- Slides on the steel track of a lifting mast and takes the side thrust.
- It sits in a round pocket in the end of a steel stub: 24 in diameter, 9.8 deep, with an M5 thread in its floor.
- The track is nominally 2.5 mm from the stub's end. Washers under the pad, 2 mm in all, are changed to set 0.3 mm of play.
- With a full pallet 50 mm off centre, one pad takes 14.7 kN × 50 / 400 = 1.8 kN.
- Sliding speed 43 mm/s, dry or lightly greased. It must not score the track.
- Replaceable in service; 1,600 a year.

Acetal slides on steel without scoring it and turns quickly from rod, which suits a small disc like this.

The height follows from the pocket: 2 mm of washers and a 10 mm pad stand 2.2 mm proud of the stub, which leaves the 0.3 mm of play. Those 2.2 mm are also the wear allowance before steel meets steel.

At 23.8 in diameter the pad drops into its pocket by hand, and the pocket's wall takes any sideways drag. The screw only keeps it from falling out. Its hole is 5.5, with a 10.5 mm counterbore 6 deep, so an M5 button head lies more than 3 mm below the face and can't reach the track.

Less the counterbore and the 0.8 mm chamfer, about 300 mm² bear on the track: 1.8 kN gives 6 MPa.

The part in FreeCAD (millimetres):

```python
"""Side pad. Takes the side thrust on the rail's web."""

import FreeCAD as App
import Part
from FreeCAD import Vector

SIDE_PAD = (24, 10)
PAD_SINK = (10.5, 6)


def drill(part, places, d, depth):
    """Holes from each place, against its z axis."""
    for place in places:
        down = place.Rotation.multVec(Vector(0, 0, -1))
        part = part.cut(Part.makeCylinder(d / 2, depth, place.Base, down))
    return part


def ends(part):
    """The outer edges of a turned piece's two end faces."""
    faces = [f for f in part.Faces if isinstance(f.Surface, Part.Plane)]
    faces.sort(key=lambda f: f.CenterOfMass.z)
    return faces[0].OuterWire.Edges + faces[-1].OuterWire.Edges


pad = Part.makeCylinder(SIDE_PAD[0] / 2 - 0.1, SIDE_PAD[1])
pad = pad.makeChamfer(0.8, ends(pad))
pad = pad.cut(Part.makeCylinder(5.5 / 2, SIDE_PAD[1] + 2, Vector(0, 0, -1)))
pad = drill(pad, [App.Placement(Vector(0, 0, SIDE_PAD[1]), App.Rotation())], *PAD_SINK)

result = pad
Part.show(result)
```
